The operator plugs the battery into a socket on the drone's front leg. Your part holds that socket.

The leg is a 20.637 mm aluminium tube; take its axis as datum, z along it. The socket's body is 20 mm in x, 42 in z and 31 long in y, from y = -17 to 14, with 3 mm corners and its middle at x = 24. The plug goes in from the -y side, and the leads leave at the other end. Allow 100 N each way for plugging and unplugging; the socket must not turn on the leg or push through. The tube may not be drilled. Depots want to move or replace it with a hand key. It lives in dust and spray, and we need 600 a year.

Pushing at 24 mm from the leg's axis twists the holder with 100 x 0.024 = 2.4 N m. At the tube's surface that is 233 N of friction. A collar pinched by one M3 bolt at about 1 kN gives some 2 x 0.2 x 1,000 = 400 N, so a clamp is enough and the tube stays whole.

PA6-GF30 is stiff enough for the clamp and insulates the socket. The collar is 26 mm long, with a 2 mm slit on the side away from the socket and the bolt 17.5 mm from the axis.

The socket sits in a rectangular sleeve, 30 mm deep, with walls of about 1.8 to 4.4 mm. Its pocket is 20.1 x 42.1 mm at the back and widens by 0.6° a side toward the front. The socket enters from the plug's side, with 0.1 mm of play left at the back, and glue holds it against push and pull. A slide forms the pocket, and the bore comes out with the main pull.

The model, in CadQuery:

```python
"""Plug holder."""

import cadquery as cq

DRAFT = 1
LEG_D = 20.637
PLUG_X = 24

COLLAR_R, COLLAR_HALF, BAR_HALF = 12.9, 13, 5
COLLAR_PROFILE = [(0, -COLLAR_HALF), (COLLAR_R - 0.2, -COLLAR_HALF), (COLLAR_R, 0), (COLLAR_R - 0.2, COLLAR_HALF), (0, COLLAR_HALF)]

PLUG_SIZE = (20, 42)
HOLDER_PINCH_X = -17.5


def panel(w, h, radius):
    return cq.Sketch().rect(w, h).vertices().fillet(radius)


def turned(profile):
    """Revolves a profile of (radius, distance along the axis)."""
    return cq.Workplane("XZ").polyline(profile).close().revolve(360, (0, 0, 0), (0, 1, 0))


collar = turned(COLLAR_PROFILE)

plug_block = (
    cq.Workplane("XY", origin=(PLUG_X - 1, 0, 0))
    .placeSketch(panel(PLUG_SIZE[0] + 7, 30, 2))
    .extrude(PLUG_SIZE[1] / 2 + 3, both=True, taper=DRAFT)
)

pinch_bar = (
    cq.Workplane("XY", origin=(-16, 0, 0))
    .placeSketch(panel(14, 2 * BAR_HALF, 1))
    .extrude(8, both=True, taper=0.6)
)

r = LEG_D / 2 + 0.02
collar_bore = turned([(0, -30), (r + 0.5, -30), (r, 0), (r + 0.5, 30), (0, 30)])

through_slot = (
    cq.Workplane("XY", origin=(-16, 0, 0))
    .rect(18, 2)
    .extrude(COLLAR_HALF + 1, both=True, taper=-0.6)
)

plug_pocket = (
    cq.Workplane("XZ", origin=(PLUG_X, 16, 0))
    .placeSketch(panel(PLUG_SIZE[0] + 0.1, PLUG_SIZE[1] + 0.1, 3))
    .extrude(32, taper=-0.6)
)

pinch_hole = (
    cq.Workplane("XZ", origin=(HOLDER_PINCH_X, 0, 0))
    .circle(3.4 / 2)
    .extrude(BAR_HALF + 1, both=True)
)

result = (
    collar.union(plug_block)
    .union(pinch_bar)
    .cut(collar_bore)
    .cut(through_slot)
    .cut(plug_pocket)
    .cut(pinch_hole)
)
```
